Above 50 N, a test machine's vertical load rod is too short for its stack of ring weights, and an extension must lengthen it. The rod is 12 mm across with an M6 thread, 12 mm deep, in its top end; the rings have 12.5 mm bores, and their stack of 347 mm starts 146 mm below that end. Because the extension takes the place of a 2 N trim weight, it must itself weigh 2 N. It is screwed on and off by hand near splashing water, and four per machine make 120 a year.

The stack ends 201 mm above the rod, so the extension must be longer than that, and its mass is fixed. At the rod's own 12 mm diameter, the rings slide over the joint without catching. Stainless steel of that diameter weighs 2 N at about 226 mm, which leaves 25 mm above the stack, so one length satisfies both.

I turn it from bright 303 bar, which needs no coating that would chip under the rings. The second face is cut last and brings the piece to its weight.

The M6 stud is 10 mm long, with a relief at its shoulder so that the two end faces meet squarely. A 3.5 mm cross hole, 10 mm below the top, takes a pin for tightening. The top edge is chamfered 0.5 mm, which leads the rings on.

The model, in build123d:

```python
"""Rod extension."""

from build123d import *

UP = (0, 0, 1)
RIGHT = (1, 0, 0)
UNDER = (Align.CENTER, Align.CENTER, Align.MAX)
LEAD_IN = 0.5
ROD_D = 12
EXTENSION_L, EXTENSION_TOMMY_AT = 226, 216  # from 60 N on this rod of 2 N takes the trim weight's place, and holds the stack up to 120 N
HOLDER_STUD = 10
TOMMY_D = 3.5


def at(point, z=UP, x=None):
    """A place at a point, with its z axis along z."""
    return Location(Plane(origin=point, z_dir=z, x_dir=x))


def holes(points, facing, *steps):
    """Holes of one or more steps (diameter, depth) in a face."""
    with Locations(*[at(p, facing) for p in points]):
        for d, depth in steps:
            Cylinder(d / 2, depth, align=UNDER, mode=Mode.SUBTRACT)


def turned(*outline, mode=Mode.ADD):
    """A half section of (radius, z) points, revolved about z."""
    with BuildSketch(Plane.XZ, mode=Mode.PRIVATE) as section:
        Polygon(*outline, align=None)
    revolve(section.sketch, Axis.Z, mode=mode)


RELIEFS = {6: (4.5, 2), 12: (9.6, 3.15), 20: (18.5, 2)}  # thread reliefs: diameter, width


def relief(m, shoulder, way):
    """The groove in which a thread runs out at its shoulder; way is the side on which the thread lies."""
    d, width = RELIEFS[m]
    turned((d / 2, shoulder), (m / 2 + 0.5, shoulder), (m / 2 + 0.5, shoulder + way * width), (d / 2, shoulder + way * width), mode=Mode.SUBTRACT)


def shaft_section(length):
    r = ROD_D / 2
    return [(0, 0), (r - LEAD_IN, 0), (r, LEAD_IN), (r, length - LEAD_IN), (r - LEAD_IN, length), (0, length)]


EXTENSION_SECTION = [(0, -HOLDER_STUD), (2.2, -HOLDER_STUD), (3, 0.8 - HOLDER_STUD), (3, 0), (ROD_D / 2, 0), *shaft_section(EXTENSION_L)[3:]]

with BuildPart() as extension:
    turned(*EXTENSION_SECTION)
    relief(6, 0, -1)
    holes([(ROD_D / 2, 0, EXTENSION_TOMMY_AT)], RIGHT, (TOMMY_D, ROD_D))

result = extension.part
```
